- Removable rear cover of a control box that holds a touchscreen, push buttons and 24 V wiring.
- The opening is 311 wide and 407 high inside the box's walls. Datum: the middle of the box's lower edge; the opening runs from 4 to 411 up.
- Four welded tabs stand behind the opening, 1.5 mm in from the box's rear edges, with M5 threads at x = ±133.5, 35 and 380 up.
- The cover should lie flush with the rear edges, and come off with one key for access to the wiring.
- Hands touch its edges whenever it is off.
- Workshop air, painted like the box; no load but a hand's push.
- 30 a year.

With tabs 1.5 mm below the rear edges, a flat sheet of 1.5 mm lies flush and needs no folds. I laser-cut it from DC01, the usual sheet for painted covers, and powder coat it.

It measures 309 x 405, 1 mm less than the opening on every side. That takes up the paint on both pieces and the error of a folded and welded box. The four holes are 5.5 for M5 screws, so the cover can be shifted until the gap looks even.

The tabs support it near all four corners, so a hand's push in the middle only makes it spring. The corners have a 2 mm radius, and the edges round both faces are broken by 0.3 before painting, since this cover is held in the hand at every visit to the wiring. With only the outer one broken, the edge round the inner face would stay sharp from the cut, and fingers close on that one too. Between the two breaks, 0.9 of the sheet's edge stays straight.

CAD program (CadQuery, mm):

```python
"""Box back."""

import cadquery as cq

EDGE_BREAK = 0.3
SEAM = 2
PANEL_INSET = (20, 22)
TAB_HOLE = SEAM + PANEL_INSET[0]
BOX_W = 314
BOX_H = 415
BOX_T = 1.5
BOX_CAP_T = 4
BOX_BACK_Z = (35, BOX_H - 35)
THREAD = {3: (0.5, 3.4, 6.5), 4: (0.7, 4.5, 8), 5: (0.8, 5.5, 9.5), 6: (1, 6.6, 11), 8: (1.25, 9, 14), 10: (1.5, 11, 17), 16: (2, 17.5, 26)}


def box_back_screws():
    return [(side * (BOX_W / 2 - BOX_T - TAB_HOLE), z) for side in (-1, 1) for z in BOX_BACK_Z]


back = (
    cq.Workplane("XZ")
    .center(0, BOX_H / 2)
    .rect(BOX_W - 2 * (BOX_T + 1), BOX_H - 2 * (BOX_CAP_T + 1))
    .extrude(BOX_T)
    .edges("|Y")
    .fillet(2)
    .faces("|Y")
    .edges()
    .chamfer(EDGE_BREAK)  # on both faces, as fingers close round the edge
    .copyWorkplane(cq.Workplane("XZ", origin=(0, -BOX_T, 0)))
    .pushPoints(box_back_screws())
    .hole(THREAD[5][1])
)

result = back
```
